Inside every small roller of our mecanum wheels is a hard core, and that's your job. It spins dry on a fixed 2 mm steel pin, between two plastic thrust faces 12.75 mm either side of the roller's middle. A soft TPE tread is moulded over it and must never creep or peel. The tread is 24.4 long, a barrel 12 across in the middle and 9.2 at its ends, and must not rub on the thrust faces.

One roller can carry 4.8 N, with 3.8 N of end thrust at stall, and reach 1,800 rpm when the car slides sideways. Classroom dust, no oil. The pin is pushed through by hand. We need 144,000 a year, so pennies count.

At 144,000 a year this is a moulding, and the tread picks the plastic: TPE bonds to PP in the mould, so no grooves or glue are needed. PP also runs dry on steel. The bore widens both ways from its middle, so the pin lies along one half of it at most, 12.2 long. The average pressure there is 4.8 N / (2 x 12.2) mm², about 0.2 MPa, at 0.2 m/s. That is still low, as each of a wheel's nine rollers bears for only about a ninth of a turn. With the load right over the middle, the narrowest ring carries it alone until it has worn in.

The core is 25 long, which leaves 0.25 to each thrust face. It stands 0.3 out of the tread at both ends, so hard plastic takes the side thrust and the rubber stays clear.

Outside it tapers from 6.4 in the middle to 5.8 at the ends, and the mould parts at the middle. Two core pins meet there and make the bore, 2.2 at its narrowest and 2.44 near the ends, so each pin draws freely. The last 0.3 opens to 3.0 as a lead-in for the steel pin. At least 1.4 mm of wall remains.

CAD program (CadQuery, mm):

```python
"""Roller core. Its bore widens from the middle for the mould's pins, and has a lead-in at each end."""

import cadquery as cq

ROLLER_L = 25
CORE_D, CORE_END_D, CORE_BORE = 6.4, 5.8, 2.2


def turned(profile):
    """A body of revolution about z, from its corners: (r, z)."""
    return cq.Workplane("XZ").polyline(profile).close().revolve(360, (0, 0), (0, 1))


def core_body():
    return turned([(0, -ROLLER_L / 2), (CORE_END_D / 2, -ROLLER_L / 2), (CORE_D / 2, 0), (CORE_END_D / 2, ROLLER_L / 2), (0, ROLLER_L / 2)])


half = [(0, ROLLER_L / 2), (CORE_BORE / 2 + 0.4, ROLLER_L / 2), (CORE_BORE / 2 + 0.12, ROLLER_L / 2 - 0.3)]
bore = turned([*half, (CORE_BORE / 2, 0), *((r, -z) for r, z in half[::-1])])

result = core_body().cut(bore)
```
